- Sits on the free end of a small toothed pulley in a robot's wrist drive. It holds the pulley on its shaft, and keeps the belt from running off that end.
- Pulley: Ø24.3 over the teeth, bore Ø8, its end face 0.5 mm beyond the shaft's end.
- Shaft: Ø8 with an M3 thread in its end.
- Belt: 9 mm wide, its back at Ø27.7.
- Turns at up to 3,000 rpm both ways; a key carries the torque.
- Two to an arm, 600 a year. Enclosed and dry.

One disc can do both jobs, because the end screw that clamps the pulley can clamp a belt flange as well. It is a plain Ø30 disc of 2 mm 5052 sheet, laser-cut and deburred.

Ø30 puts its edge 1.1 mm past the belt's back, enough to guide it. The single Ø3.4 hole passes the M3 screw.

Since the pulley stands 0.5 mm proud of the shaft, the disc presses on the pulley's face and not on the shaft's end. Two millimetres of sheet span the 8 mm bore under the screw head. The key takes the torque, so the disc only has to clamp.

CAD program (CadQuery, mm):

```python
"""Wrist pulley cap."""

import cadquery as cq

PULLEY_FLANGE = 30
END_SCREW = 3
CLEAR = {3: 3.4, 4: 4.5, 5: 5.5, 6: 6.6, 8: 9}
WRIST_CAP = 2

result = (
    cq.Workplane("XY")
    .circle(PULLEY_FLANGE / 2)
    .circle(CLEAR[END_SCREW] / 2)
    .extrude(WRIST_CAP)
)
```
